A small refrigerated incubator uses the same finned coil as evaporator and as condenser. This part is the stack of fins on its tubes.

- Six straight copper tubes in one row, 30 mm apart, with the stack's centre midway between the third and fourth. They measure 7.94 mm when slid in and are then expanded to 8.14 mm.
- The end plates' inner faces are 210.2 mm apart.
- Room: 193 mm along the row of tubes, 60 mm in the direction of the air.
- Heat: 230 W, with the fins no more than 15 °C from the air. A fan drives the air at low pressure.
- The tubes lie level, one above the other. As evaporator the stack is wet, and water must run off downward.
- Two per machine, 800 a year.

230 W over 15 °C asks for about 15 W/K. At some 20 W/m²K for gentle fan air, that means 0.8 m² of surface. I stack 76 fins of 40 × 180 mm, which give 1.05 m² on both sides, or 21 W/K before losses along the fin.

The fins are 0.15 mm aluminium 1050, stamped: it conducts well and is soft enough to form collars. Each collar reaches the next fin, so the stack spaces itself at 2.8 mm. The fins stand upright, and the 2.65 mm gaps are open at the bottom for water to leave.

The holes are 8.1 mm. The tubes slide in with 0.08 mm a side, and expansion to 8.14 mm then presses them into the collars. That gives the metal contact that the heat needs, without solder on 456 joints.

CAD program (build123d, mm):

```python
"""Fin pack, drawn lying on its first fin: z runs along the tubes from that fin's outer face, y along the row of tubes from its middle, and x with the air."""

from build123d import *

FIN_T, FIN_PITCH, FIN_COUNT, FIN_SIZE = 0.15, 2.8, 76, (40, 180)
FIN_HALF = ((FIN_COUNT - 1) * FIN_PITCH + FIN_T) / 2
TUBE_PITCH = 30
TUBE_Z = [TUBE_PITCH * (k - 2.5) for k in range(6)]
FIN_HOLE = 8.1
UP = (Align.CENTER, Align.CENTER, Align.MIN)

with BuildPart() as p:
    with Locations(*[(0, 0, k * FIN_PITCH) for k in range(FIN_COUNT)]):
        Box(*FIN_SIZE, FIN_T, align=UP)
    with Locations(*[(0, z) for z in TUBE_Z]):
        Cylinder(FIN_HOLE / 2 + FIN_T, 2 * FIN_HALF, align=UP)
        Cylinder(FIN_HOLE / 2, 2 * FIN_HALF, align=UP, mode=Mode.SUBTRACT)

result = p.part
```
